Between a robot's lower arm and forearm, this link swings about y, with x forward, z up and the origin on that axis. Between arm cheeks at y = ±55 it takes a reducer from the left (Ø90 flange, Ø56 boss, twelve M3 on Ø84, seat at y = 30) and a 65 × 7 bearing from y = −46 to −53; on its front at x = 76 a housing is held by six M4 at (y, z) = (±41, 62), (±44.5, 27), (±13, −29.5) and two Ø4 dowels at (0, 87.5), (0, −31.5). Inside lie a 40 mm square motor along x at z = −2, from x = 55 to −37, and a loop of cables that must be reached from behind; the drive peaks at 90 N m, and a fixed stop pushes 1.4 kN at radii 55 to 70, y = −50 to −55, on two 3 mm pads that face away from each other, with their faces on the radii at 58° and 92° from x toward z. To set the swing's zero, a Ø5 pin passes through the right cheek into this link at (x, z) = (0, 44). Indoors, oil mist; 800 a year.

The motor crosses the swing axis between reducer and bearing, so the body is a shell round a crosswise barrel. A356, sand cast with a core, gives that room behind smaller mouths, and 800 a year carries the pattern but not a die.

Walls are about 6 mm. The reducer screws to an 8 mm ring, and at 90 N m each of its twelve M3 positions carries 90 / (12 × 0.042) = 179 N. The barrel's faces are milled to 54.2 and −53.5, just inside the cheeks. The front is about 105 mm wide as cast, which leaves some 2.5 mm a side for casting scatter and paint.

A lug on the right side ends in two milled pockets that seat the stop pads. A 40 × 58 mm opening behind lets fingers reach the cable loop, with a flat face and four M3 threads for a lid. One front dowel hole is a slot, so the housing fits though the dowels' spacing varies a little.

The part in FreeCAD (millimetres):

```python
"""Elbow."""

import math
import FreeCAD as App
import Part
from FreeCAD import Vector

ELBOW_RISE = 40
DRAFT = 1.5
STOCK = 2
LEAD = 0.5
PITCH = {3: 0.5, 4: 0.7}
PRINT = 25  # how far a core reaches out into the mould
SEAT_TIGHT = 0.02
DOWEL_PLAY, DOWEL_TRAVEL = 0.02, 0.5  # a second dowel in its slot: across, and each way along it
PAD_THICK, STOP_PAST = 3, 0.5  # polyurethane, 95 Shore A; each stop touches its pad about this many degrees past the controller's limit
LIMITS = {"J3": (-190, 70)}  # from the reference pose
REACH = 400  # farther than any piece extends from its origin along an axis


class SIZE_20:
    """A strain wave unit. Its small face lies on z = 0, its large flange ends at z = back."""
    flange = 90
    back = 25
    boss = 56
    large_circle = 84
    screws = 12
    screw = 3


BEARING_6810 = (50, 54, 65, 7)
ZERO_PINS = {"J3": (0, 44)}  # from each axis
DRUM_NEAR = -53.5
DRUM_FAR = 54.2
CHEEK = 55
BEARING_FLOOR = -46
DOG_SPAN = (55, 70)
DOG_FACES = (-77.5, -12.5)
ELBOW_BACK = -54
ELBOW_FRONT = 76
BARREL = 52
ELBOW_WALL = 6
ELBOW_ROWS = [(-57.5, -19, 66, 39.5, 3.5), (-45, -33, 84, 45.5, 3.5), (-28, -44, 95, 47.6, 3.4), (0, -50, 99, 48, 3.3), (40, -45, 98, 48, 3.1),
              (60, -41, 96.5, 48, 2.9), (68, -40, 95.5, 48.5, 2.8), (76, -39, 95, 52.5, 2.7), (79.5, -39, 95, 53, 2.7)]  # x, bottom, top, half width, fullness
ELBOW_ROOM = [(-47, -24, 73, 43, 3.4), (-38, -34, 86, 46.5, 3.4), *ELBOW_ROWS[2:6], (76, -39, 95, 48.5, 2.8), (102, -39, 95, 48.5, 2.8)]
J4_SIDE_SCREWS = [(41, 22), (44.5, -13)]  # upper and lower pair, from the J4 axis
J4_CHIN_SCREWS, J4_DOWELS = (13, -29.5), [(0, 87.5), (0, -31.5)]
LUG_ENDS = [(DOG_FACES[1] + LIMITS["J3"][1] + STOP_PAST, 1), (DOG_FACES[0] + LIMITS["J3"][0] - STOP_PAST + 360, -1)]
ELBOW_LUG, LUG_FACE, LUG_HOLE = (49, 75), -54.4, (62, 82)  # from and to a radius; its hole's radius and angle
ELBOW_PAD = (17, 7)
PLANES = {"X": App.Rotation(Vector(1, 1, 1), 120), "Y": App.Rotation(Vector(1, 0, 0), 90)}  # profiles across X are (y, z), across Y (x, z)


def sign(way):
    return -1 if way[0] == "-" else 1


def unit(way):
    return Vector(*(sign(way) * (way[-1] == axis) for axis in "XYZ"))


def level(axis, at):
    return App.Placement(unit(axis[-1]) * at, PLANES[axis[-1]])


def seat(way, spot, at):
    """A place on a face, with its z along the way that the face looks."""
    x_dir, z_dir = PLANES[way[-1]].multVec(Vector(1, 0, 0)), unit(way)
    return App.Placement(level(way, at).multVec(Vector(spot[0], spot[1], 0)), App.Rotation(x_dir, z_dir.cross(x_dir), z_dir, "ZXY"))


def polar(radius, angle, centre=(0, 0)):
    return (centre[0] + radius * math.cos(math.radians(angle)), centre[1] + radius * math.sin(math.radians(angle)))


def bolt_circle(count, diameter):
    return [polar(diameter / 2, 180 / count + 360 * k / count) for k in range(count)]


def corners(u, v, centre=(0, 0)):
    return [(centre[0] + a * u, centre[1] + b * v) for a, b in ((1, 1), (-1, 1), (-1, -1), (1, -1))]


def disc(diameter, centre=(0, 0)):
    return [(*centre[:2], diameter / 2)]


def oblong(u0, u1, v0, v1, r):
    return [(u1 - r, v1 - r, r), (u0 + r, v1 - r, r), (u0 + r, v0 + r, r), (u1 - r, v0 + r, r)]


def dowel_slot(pair, d):
    """The second dowel of a pair enters a slot that points at the first, so it sets the angle and leaves their distance free."""
    (u0, v0), (u, v) = pair
    return [(*polar(s * DOWEL_TRAVEL, math.degrees(math.atan2(v - v0, u - u0)), (u, v)), (d + DOWEL_PLAY) / 2) for s in (-1, 1)]


def bends(circles, inset=0):
    """Each circle of an outline with the angle at which the tangent from the one before touches it, and the sweep to where the tangent to the next leaves it."""
    leaves = [math.degrees(math.atan2(b[1] - a[1], b[0] - a[0]) - math.acos((a[2] - b[2]) / math.dist(a[:2], b[:2])))
              for a, b in zip(circles, circles[1:] + circles[:1])]
    sweeps = [(out - come) % 360 for come, out in zip(leaves[-1:] + leaves, leaves)]
    return [(c[:2], c[2] - inset, out - sweep, sweep) for c, out, sweep in zip(circles, leaves, sweeps)]


def outline(place, circles, inset=0):
    """The wire of arcs and tangents drawn anticlockwise round the circles (u, v, r)."""
    if len(circles) == 1:
        u, v, r = circles[0]
        wire = Part.Wire([Part.Circle(Vector(u, v, 0), Vector(0, 0, 1), r - inset).toShape()])
    else:
        arcs = [[Vector(*polar(r, first + sweep * part, centre), 0) for part in (0, 0.5, 1)]
                for centre, r, first, sweep in bends(circles, inset)]
        edges = []
        for arc, after in zip(arcs, arcs[1:] + arcs[:1]):
            edges += [Part.Arc(*arc).toShape(), Part.LineSegment(arc[2], after[0]).toShape()]
        wire = Part.Wire(edges)
    wire.Placement = place
    return wire


def pad(axis, circles, start, end, draft=0):
    """Extrudes an outline between two levels; draft narrows it toward the end."""
    wire = outline(level(axis, start), circles)
    if draft:
        inset = abs(end - start) * math.tan(math.radians(draft))
        return Part.makeLoft([wire, outline(level(axis, end), circles, inset)], True, True)
    return Part.Face(wire).extrude(unit(axis[-1]) * (end - start))


def parted_pad(axis, circles, half, draft=DRAFT):
    """An outline extruded to both sides of the parting, with draft on each."""
    inset = half * math.tan(math.radians(draft))
    return Part.makeLoft([outline(level(axis, at), circles, d) for at, d in ((-half, inset), (0, 0), (half, inset))], True, True)


def turn(points, place):
    """Revolves a half section (radius, height) about the z of a place."""
    half = Part.Face(Part.makePolygon([Vector(r, 0, h) for r, h in points + points[:1]]))
    solid = half.revolve(Vector(0, 0, 0), Vector(0, 0, 1), 360)
    solid.Placement = place
    return solid


def facing(way, floor):
    """All stock above the floor."""
    return pad(way, oblong(-REACH, REACH, -REACH, REACH, 1), floor, floor + sign(way) * 20)


def recess(way, circles, mouth, floor):
    """A pocket from its mouth to its floor."""
    return pad(way, circles, floor, mouth + sign(way) * 0.5)


def fit(way, diameter, mouth, floor):
    """A round seat with a lead-in at its mouth."""
    r, deep = diameter / 2, abs(mouth - floor)
    return turn([(0, 0.5), (r + LEAD + 0.5, 0.5), (r, -LEAD), (r, -deep), (0, -deep)], seat(way, (0, 0), mouth))


def holes(way, spots, mouth, d, depth, kind, through=False):
    """kind: tap or ream. A blind hole ends in the drill's point."""
    r = d / 2
    if through:
        end = [(r, -depth - 0.5), (0, -depth - 0.5)]
    else:
        core = round(d - (PITCH[d] if kind == "tap" else 0.2), 2) / 2
        drilled = depth + (3 * PITCH[d] if kind == "tap" else 1)
        end = [(r, -depth), (core, -depth), (core, -drilled), (0, -drilled - 0.6 * core)]
    return Part.makeCompound([turn([(0, 0.5), (r, 0.5), *end], seat(way, spot, mouth)) for spot in spots])


def spline(points, start, end):
    """A cubic through points at even parameters, with the given derivatives at its ends."""
    last = len(points) - 1
    poles = [points[0] + start * (1 / 3), *points[1:-1], points[-1] - end * (1 / 3)]
    for _ in range(40):
        for k in range(1, last):
            before, after = 1 / 4 if k == 1 else 1 / 6, 1 / 4 if k == last - 1 else 1 / 6
            poles[k] = (points[k] - poles[k - 1] * before - poles[k + 1] * after) * (1 / (1 - before - after))
    curve = Part.BSplineCurve()
    curve.buildFromPolesMultsKnots([points[0], *poles, points[-1]], [4] + [1] * (last - 1) + [4],
                                   [float(k) for k in range(last + 1)], False, 3)
    return curve.toShape()


def oval(x, bottom, top, half, power, slope):
    """A section across X, widest at y = 0. power: 2 is an ellipse, 6 nearly square. Both halves lean in by slope."""
    z, tall, lean, edges = (bottom + top) / 2, (top - bottom) / 2, slope * half, []
    for side in (-half, half):
        fine = []
        for k in range(401):
            t = k * math.pi / 400
            rise = abs(math.sin(t)) ** (2 / power) if 0 < k < 400 else 0
            fine.append(Vector(x, side * rise, z + (tall - lean * rise) * math.copysign(abs(math.cos(t)) ** (2 / power), math.cos(t))))
        run = [0]
        for a, b in zip(fine, fine[1:]):
            run.append(run[-1] + (b - a).Length)
        points = [fine[0]]
        for k in range(1, 12):
            s = run[-1] * k / 12
            i = sum(r <= s for r in run) - 1
            points.append(fine[i] + (fine[i + 1] - fine[i]) * ((s - run[i]) / (run[i + 1] - run[i])))
        points.append(fine[-1])
        step = run[-1] / 12 / math.hypot(lean, side)
        edges.append(spline(points, Vector(0, side, -lean) * step, Vector(0, -side, -lean) * step))
    return Part.Wire(edges)


def even(rows, count):
    """Rows at even steps, on curves that pass through the given ones without overshooting."""
    lengths = [math.hypot(b[0] - a[0], max(abs(v - u) for u, v in zip(a[1:4], b[1:4]))) for a, b in zip(rows, rows[1:])]
    rates = [[(v - u) / h for u, v in zip(a, b)] for a, b, h in zip(rows, rows[1:], lengths)]
    slopes = [rates[0], *([2 * p * q / (p + q) if p * q > 0 else 0 for p, q in zip(a, b)] for a, b in zip(rates, rates[1:])), rates[-1]]
    out = []
    for i in range(count):
        s, k = i * sum(lengths) / (count - 1), 0
        while k < len(lengths) - 1 and s > lengths[k]:
            s, k = s - lengths[k], k + 1
        t, h = s / lengths[k], lengths[k]
        out.append([(1 + 2 * t) * (1 - t) ** 2 * a + t * (1 - t) ** 2 * h * p + t * t * (3 - 2 * t) * b + t * t * (t - 1) * h * q
                    for a, b, p, q in zip(rows[k], rows[k + 1], slopes[k], slopes[k + 1])])
    return out


def sculpt(rows, draft=DRAFT, count=16):
    """Lofts rows (x, bottom, top, half width, fullness) along x."""
    return Part.makeLoft([oval(*row, math.tan(math.radians(draft))) for row in even(rows, count)], True, False, False, 8)


J3_BACK = CHEEK - SIZE_20.back
RING_20 = 8
NEAR_WALL = -43


def barrel_room(unit_, back, ring, inner):
    """The core of a barrel, with a print at each end."""
    wide, pilot, near = unit_.flange / 2 + 1 - STOCK, unit_.boss / 2 - STOCK, BEARING_6810[2] / 2 - 3.5
    return turn([(0, -CHEEK - PRINT), (near - 0.8, -CHEEK - PRINT), (near, DRUM_NEAR - STOCK), (near, NEAR_WALL), (inner - 3, NEAR_WALL),
                 (inner, NEAR_WALL + 3), (inner, back - ring - 1), (inner - 1, back - ring),
                 (pilot, back - ring), (pilot, back + STOCK), (wide - 2, back + STOCK), (wide, back + 2 * STOCK), (wide, DRUM_FAR + STOCK),
                 (wide - 0.8, CHEEK + PRINT), (0, CHEEK + PRINT)], seat("+Y", (0, 0), 0))


def barrel(radius):
    slope = math.tan(math.radians(1.1))
    solid = turn([(0, DRUM_NEAR - STOCK), (radius - 28 * slope, DRUM_NEAR - STOCK), (radius + 28 * slope, 0),
                  (radius - 28 * slope, DRUM_FAR + STOCK), (0, DRUM_FAR + STOCK)], seat("+Y", (0, 0), 0))
    return solid.rotated(Vector(0, 0, 0), Vector(0, 1, 0), -75)  # the seam lies under the stop lug


J4_KEY_HOLES = [(s * y, z) for y, z in J4_SIDE_SCREWS for s in (-1, 1)]
J4_SCREWS = [*((y, ELBOW_RISE + z) for y, z in J4_KEY_HOLES), *((s * J4_CHIN_SCREWS[0], J4_CHIN_SCREWS[1]) for s in (-1, 1))]
LID_SCREWS = corners(25.5, 26, (0, 22.5))
PAD_FLOOR = LUG_FACE + ELBOW_PAD[1]


def on_lug(end, u0, u1, v0, v1, r):
    """An oblong that lies along the radius on which the stop dog meets a pad; v runs into the lug."""
    angle, side = end
    return [(*polar(side * v, angle + 90, polar(u, angle)), r) for u, v, r in oblong(u0, u1, v0, v1, r)][::side]


def lug_outline(inner, outer, back, r):
    """From end to end of the lug; back: how far each end lies behind its pad's face."""
    return [(*polar(side * (back + r), angle + 90, polar(u, angle)), r)
            for (angle, side), radii in zip(LUG_ENDS, ((inner + r, outer - r), (outer - r, inner + r))) for u in radii]


ELBOW_WORK = {
    # The reducer's seat in the far end of the barrel and the bearing's in its near end
    "far face": recess("+Y", disc(SIZE_20.flange + 18), DRUM_FAR + STOCK + 1, DRUM_FAR),
    "reducer recess": recess("+Y", disc(SIZE_20.flange + 2), DRUM_FAR, J3_BACK),
    "reducer pilot": fit("+Y", SIZE_20.boss, J3_BACK, J3_BACK - RING_20 - 0.5),
    "reducer threads": holes("+Y", bolt_circle(SIZE_20.screws, SIZE_20.large_circle), J3_BACK, SIZE_20.screw, RING_20, "tap", True),
    "near face": recess("-Y", disc(SIZE_20.flange + 18), DRUM_NEAR - STOCK - 1, DRUM_NEAR),
    "bearing seat": fit("-Y", BEARING_6810[2] - SEAT_TIGHT, DRUM_NEAR, BEARING_FLOOR),
    "zero pin hole": holes("-Y", [ZERO_PINS["J3"]], DRUM_NEAR, 5, 5.5, "ream"),
    "lug face": recess("-Y", lug_outline(ELBOW_LUG[0] - 3, ELBOW_LUG[1] + 3, -2, 6.5), LUG_FACE - STOCK, LUG_FACE),
    **{f"stop pad seat {k + 1}": recess("-Y", on_lug(end, DOG_SPAN[0] - 2.4, ELBOW_LUG[1] + 4, -3, PAD_THICK, 2.3), LUG_FACE, PAD_FLOOR)
       for k, end in enumerate(LUG_ENDS)},
    "lug thread": holes("-Y", [polar(*LUG_HOLE)], LUG_FACE, 3, 6, "tap"),
    "front face": facing("+X", ELBOW_FRONT),
    "J4 housing threads": holes("+X", J4_SCREWS, ELBOW_FRONT, 4, 9.5, "tap"),
    "J4 housing dowel hole": holes("+X", J4_DOWELS[:1], ELBOW_FRONT, 4, 7, "ream"),
    "J4 housing dowel slot": recess("+X", dowel_slot(J4_DOWELS, 4), ELBOW_FRONT, ELBOW_FRONT - 7),
    "lid face": facing("-X", ELBOW_BACK),
    "lid threads": holes("-X", LID_SCREWS, ELBOW_BACK, 3, 5, "tap"),
}


def elbow_rows(rows, wall=0):
    return [(x, bottom + wall, top - wall, half - wall, full) for x, bottom, top, half, full in rows]


def elbow_skin():
    """Parted on y = 0."""
    skin = sculpt(elbow_rows(ELBOW_ROWS), count=24)
    skin = skin.fuse(barrel(BARREL))
    skin = skin.fuse(pad("Y", lug_outline(*ELBOW_LUG, 0.5, 3), -25, LUG_FACE - STOCK + 0.3, 1.5))  # J3 stop lug
    return skin.removeSplitter()


def elbow_room():
    """The core, with prints at both ends of the barrel, in front and behind."""
    room = sculpt(elbow_rows(ELBOW_ROOM, ELBOW_WALL))
    room = room.cut(pad("Y", disc(2 * BARREL - 1), J3_BACK - RING_20, 60))
    for spot in J4_SCREWS + J4_DOWELS:
        room = room.cut(pad("X", disc(11, spot), ELBOW_FRONT - 17, ELBOW_FRONT + 3.2))
    room = room.fuse(barrel_room(SIZE_20, J3_BACK, RING_20, BARREL - 6.5))
    room = room.fuse(parted_pad("Y", oblong(ELBOW_BACK - PRINT, ELBOW_BACK + 16, -6.5, 51.5, 5), 20))
    return room.removeSplitter()


elbow = elbow_skin().cut(elbow_room())
for tool in ELBOW_WORK.values():
    elbow = elbow.cut(tool)

result = elbow.removeSplitter()
Part.show(result)
```
